- Lower end of a dropout fuse holder: joins the fuse tube to a folding joint and lets the arc gas out downwards.
- Datum: the tube's axis and the ferrule's lower face.
- Tube: 25 mm outside, its end 4 mm up; a liner inside has a 12.7 mm bore. It must stay on even if the bond fails. Its front has a cross notch for a 3 mm pin, 22 mm above the datum, 1.2 mm deep and of 2 mm radius.
- Joint: 5 mm pin, 27 mm behind the axis and 20 mm up, through a 12 mm wide neck with a 7 mm end radius.
- Latch: needs a tooth between a fixed face 31 mm behind the axis and a steel lever 25.9 mm behind it. The lever must be touched 13 mm below the datum, with about 75 N.
- After each drop the lower face lands on a bronze foot, 26 x 7 mm.
- Rain, hot gas. 20,000 a year.

Socket, fork and tooth point in three directions, so this is a sand casting in aluminium bronze, parted on the plane of the tube's axis and machined only where it fits something. The alloy takes hot gas and the landing blow without a coating.

The socket is bored to 25.25 mm, which leaves a thin film for the bond, and runs 41 mm up the tube inside a wall of 2.9 mm. A 3 mm cross hole, 13 mm off the axis, lets a pin bite 1 mm into the tube's side as a backup. At the bottom a 4 mm thick lip carries the tube's end and gives the landing face. Its 16 mm mouth is wider than the liner's bore, so it doesn't choke the gas.

The fork has two 5 mm ears with a 14 mm gap, 1 mm clear of the neck on each side.

The tooth hangs to 13 mm below the face. Both its sides are milled to 5 mm, leaving 0.1 mm to the lever. At its root 75 N makes only about 13 MPa.

The model, in FreeCAD:

```python
"""Bottom ferrule."""

import math

import FreeCAD as App
import Part
from FreeCAD import Vector

DRAFT = 1
STOCK = 2
THROUGH = 100
TUBE_X = 190
PIVOT_X = 147
PIVOT_Z = 35
TOGGLE = (16, 37)
TOGGLE_HOLE = 5.1
KNUCKLE_R = 7
STOP_X = 12
TOOTH_T = 5
FLIPPER_W = 20
DETENT_Z = 4
FERRULE_D = 31
FERRULE_BORE = 25.25
MOUTH_Z, LOW_FERRULE_L, MOUTH_D, MOUTH_L, LOW_PIN_Z, FORK_W, FORK_GAP, FORK_ROOT = 52, 45, 16, 4, 22, 24, 14, -16.5
TOOTH_X, TOOTH_TIP, TOOTH_ROOT, TOOTH_TOP = PIVOT_X + STOP_X - TUBE_X, PIVOT_Z + DETENT_Z - MOUTH_Z, 3, 8
CROSS_PIN_D, CROSS_PIN_L, CROSS_PIN_AT, PIN_BOSS_D = 3, 30, 13, 8
KNUCKLE = (PIVOT_X + TOGGLE[0] - TUBE_X, PIVOT_Z + TOGGLE[1] - MOUTH_Z)  # the joint's pin, from the tube's axis and the ferrule's lower face


def outline(y, *corners):
    """A closed wire at y, from square corners (x, z, corner radius)."""
    points = [Vector(x, y, z) for x, z, r in corners]
    count = len(points)
    starts, ends, edges = [], [], []
    for i, p in enumerate(points):
        r = corners[i][2]
        before = (points[i - 1] - p).normalize()
        after = (points[(i + 1) % count] - p).normalize()
        starts.append(p + before * r)
        ends.append(p + after * r)
    for i, p in enumerate(points):
        r = corners[i][2]
        if r > 0:
            middle = p + (starts[i] - p + ends[i] - p) * (1 - math.sqrt(0.5))
            edges.append(Part.Arc(starts[i], middle, ends[i]).toShape())
        edges.append(Part.LineSegment(ends[i], starts[(i + 1) % count]).toShape())
    return Part.Wire(edges)


def drafted(profile, width, draft=DRAFT):
    """Lofts profile(y, inset) to both sides of its parting plane, y = 0."""
    inset = width / 2 * math.tan(math.radians(draft))
    sections = [profile(-width / 2, inset), profile(0, 0), profile(width / 2, inset)]
    return Part.makeLoft(sections, True, True)


def fork(y, inset):
    x, z = KNUCKLE
    r = KNUCKLE_R - inset
    return Part.Wire([
        Part.LineSegment(Vector(x, y, z + r), Vector(0, y, z + r)).toShape(),
        Part.Arc(Vector(0, y, z + r), Vector(r, y, z), Vector(0, y, z - r)).toShape(),
        Part.LineSegment(Vector(0, y, z - r), Vector(x, y, z - r)).toShape(),
        Part.Arc(Vector(x, y, z - r), Vector(x - r, y, z), Vector(x, y, z + r)).toShape(),
    ])


def tooth(y, inset):
    """Stop face and latch tooth."""
    back, front = TOOTH_X - STOCK + inset, TOOTH_X + TOOTH_T + STOCK - inset
    top, tip, root = TOOTH_TOP - inset, TOOTH_TIP + inset, TOOTH_ROOT + inset
    return outline(
        y,
        (-inset, top, 0),
        (back, top, 2 - inset),
        (back, tip, 2 - inset),
        (front, tip, 3 - inset),
        (front, root, 1 + inset),
        (-inset, root, 0),
    )


def pin_boss(y, inset):
    circle = Part.Circle(Vector(CROSS_PIN_AT, y, LOW_PIN_Z), Vector(0, 1, 0), PIN_BOSS_D / 2 - inset)
    return Part.Wire([circle.toShape()])


def cross_hole(d, at=(0, 0)):
    return Part.makeCylinder(d / 2, THROUGH, Vector(at[0], -THROUGH / 2, at[1]), Vector(0, 1, 0))


def bottom_ferrule_casting():
    rim = outline(0, (0, -STOCK, 0), (FERRULE_D / 2, -STOCK, 6), (FERRULE_D / 2, LOW_FERRULE_L + STOCK, 5), (0, LOW_FERRULE_L + STOCK, 0))
    body = Part.Face(rim).revolve(Vector(0, 0, 0), Vector(0, 0, 1), 360)
    body.rotate(Vector(0, 0, 0), Vector(0, 0, 1), 90)  # keeps the seam clear of the pin boss
    return body.multiFuse([
        drafted(fork, FORK_W),
        drafted(tooth, FLIPPER_W + 3),
        drafted(pin_boss, CROSS_PIN_L - 1),
    ]).removeSplitter()


gap = Part.makeBox(
    FERRULE_D, FORK_GAP, 2 * (KNUCKLE_R + 1),
    Vector(FORK_ROOT - FERRULE_D, -FORK_GAP / 2, KNUCKLE[1] - KNUCKLE_R - 1),
)
gap = gap.makeFillet(4, [e for e in gap.Edges if e.BoundBox.ZLength > KNUCKLE_R])

cuts = [
    Part.makeCylinder(FERRULE_D / 2 + 1, 2 * STOCK, Vector(0, 0, LOW_FERRULE_L)),
    Part.makeCylinder(FERRULE_D / 2 + 1, 2 * STOCK, Vector(0, 0, -2 * STOCK)),
    Part.makeCylinder(MOUTH_D / 2, THROUGH, Vector(0, 0, -THROUGH / 2)),
    Part.makeCylinder(FERRULE_BORE / 2, LOW_FERRULE_L, Vector(0, 0, MOUTH_L)),
    gap,
]
for x, z in ((TOOTH_X - 2 * STOCK, TOOTH_TOP + 1), (TOOTH_X + TOOTH_T + 2 * STOCK, TOOTH_ROOT)):  # both faces of the tooth
    cuts.append(Part.makeBox(4 * STOCK, FORK_W, THROUGH, Vector(x - 2 * STOCK, -FORK_W / 2, z - THROUGH)))
cuts.append(cross_hole(TOGGLE_HOLE, KNUCKLE))
cuts.append(cross_hole(CROSS_PIN_D, (CROSS_PIN_AT, LOW_PIN_Z)))

ferrule = bottom_ferrule_casting()
for tool in cuts:
    ferrule = ferrule.cut(tool)

result = ferrule.removeSplitter()
Part.show(result)
```
